Our running robot has no hands: each forearm is a bare aluminium tube, 38 mm outside and 35 mm inside, cut off square. Please close that end so that nobody gets hurt on the rim and the arm looks finished.

You may go up to 30 mm beyond the tube's end. Inside, a 4.5 mm hole in the tube's wall, 26 mm from the end, must stay open. The arm only swings and never carries or grips anything, but it is the far end of a fast pendulum, so keep the weight down. It has to survive knocks. We fit 40 a year.

With no load to carry, this is a light plastic plug. At 40 a year I print it in PA12, which takes knocks and needs no mould.

A sleeve 15 mm long goes into the tube and ends well short of the hole at 26 mm. It is 34.7 mm wide, 0.15 mm clear on each side, which is room for glue. Its wall is 3 mm, and its leading edge is chamfered 1 mm to find the tube.

Outside, a dome of 19 mm radius covers the cut rim. It is as wide as the tube's own 38 mm and ends 19 mm beyond it.

A tapered nose would be too pointed for the end of a fast arm. At 9 mm wide with a 2 mm chamfer, it would leave a flat 5 mm across, or 20 mm², where the bare rim has 172 mm², so a jab from it would hurt more than one from the open tube. The dome is round over the tube's full width.

The dome is hollowed to a radius of 14.35 mm, in line with the sleeve's bore. That saves weight at the end of the arm, and since it is wide open at the sleeve, loose powder falls out. The whole tip weighs about 13 g. The dome's 4.65 mm wall takes the knocks, half as thick again as the sleeve's.

The part in FreeCAD (millimetres):

```python
"""Arm tip."""

import math
import FreeCAD as App
import Part
from FreeCAD import Vector

FOREARM_TUBE = 38
TUBE_WALL = 1.5


def quarter(radius):
    """The quarter arc of a dome about the origin, from its rim down to the axis."""
    leg = radius * math.sqrt(0.5)
    return Part.Arc(Vector(radius, 0, 0), Vector(leg, 0, -leg), Vector(0, 0, -radius)).toShape()


plug, dome = FOREARM_TUBE - 2 * TUBE_WALL - 0.3, FOREARM_TUBE / 2
bore = plug / 2 - 3  # radius, in sleeve and dome

sleeve = Part.makePolygon([
    Vector(bore, 0, 0),
    Vector(bore, 0, 15),
    Vector(plug / 2 - 1, 0, 15),
    Vector(plug / 2, 0, 14),
    Vector(plug / 2, 0, 0),
    Vector(dome, 0, 0),
])
section = Part.Wire([
    *sleeve.Edges,
    quarter(dome),  # blunt over the tube's full width
    Part.makeLine(Vector(0, 0, -dome), Vector(0, 0, -bore)),
    quarter(bore),
])
tip = Part.Face(section).revolve(Vector(0, 0, 0), Vector(0, 0, 1), 360)

result = tip
Part.show(result)
```
